- A marking strip for the adjusting ring of a forearm therapy device. It hides the ring's screws and carries the line from which the drive's position is read.
- It lies in a groove round the ring: floor radius 56.9 mm, 16.6 mm wide, 0.6 mm deep.
- The drive's saddle slides over the ring at radius 57.58 mm and must not rub the strip.
- Four screw heads, 9 mm across, lie 0.2 mm below the groove's floor at 72, 144, 216 and 288°.
- The reading line belongs at 90°, on the palm side, along the forearm.
- The strip goes on last, when ring and saddle are already together.
- It is wiped with disinfectant. 400 are needed a year.

Self-adhesive white PET film, 0.5 mm thick, lies 0.1 mm below the ring's rims, so the saddle passes over it without touching. At 16.4 mm wide it has 0.1 mm on each side in the groove.

A closed hoop could not be fitted once the ring is captive, so the band is an open strip, fed round as the ring is turned. Its ends leave a gap of 1°, about 1 mm. I put the gap at 252°, midway between two screws, where both ends stick to solid metal.

The line is 6 mm long and 0.45 mm wide, engraved 0.3 mm deep, so wiping can't take it off as it could a print. The laser engraves and cuts in one job and needs no tool.

CAD program (OpenSCAD, mm):

```openscad
// Symbol band.

$fn = 360;

FILM = 0.5;
TICK_W = 0.45;
TICK_DEPTH = 0.3;
RING_OD = 115;
BAND_W = 16.6;
BAND_SEAT = 0.6;
FILM_PLAY = 0.1;
BAND_TICK_ANGLE = 90;
BAND_TICK_L = 6;
BAND_JOINT = 252;
BAND_GAP = 1;

// A place on the outside of something round the forearm, z outward; the angle runs from the actuator toward the palm.
module round_arm(angle, r, x) {
    rotate([180 - angle, 0, 0])
        translate([x, 0, r])
            children();
}

// An open tube along x, its gap of so many degrees at the angle middle.
module sleeve(r, t, length, gap, middle = 0) {
    rotate([90, 0, 90])
        rotate(gap / 2 - 90 - middle)
            rotate_extrude(angle = 360 - gap)
                translate([r, 0])
                    square([t, length]);
}

difference() {
    sleeve(RING_OD / 2 - BAND_SEAT, FILM, BAND_W - 2 * FILM_PLAY, BAND_GAP, BAND_JOINT);
    round_arm(BAND_TICK_ANGLE, RING_OD / 2 - BAND_SEAT + FILM, BAND_W / 2 - FILM_PLAY)
        cube([BAND_TICK_L, TICK_W, 2 * TICK_DEPTH], center = true);
}
```
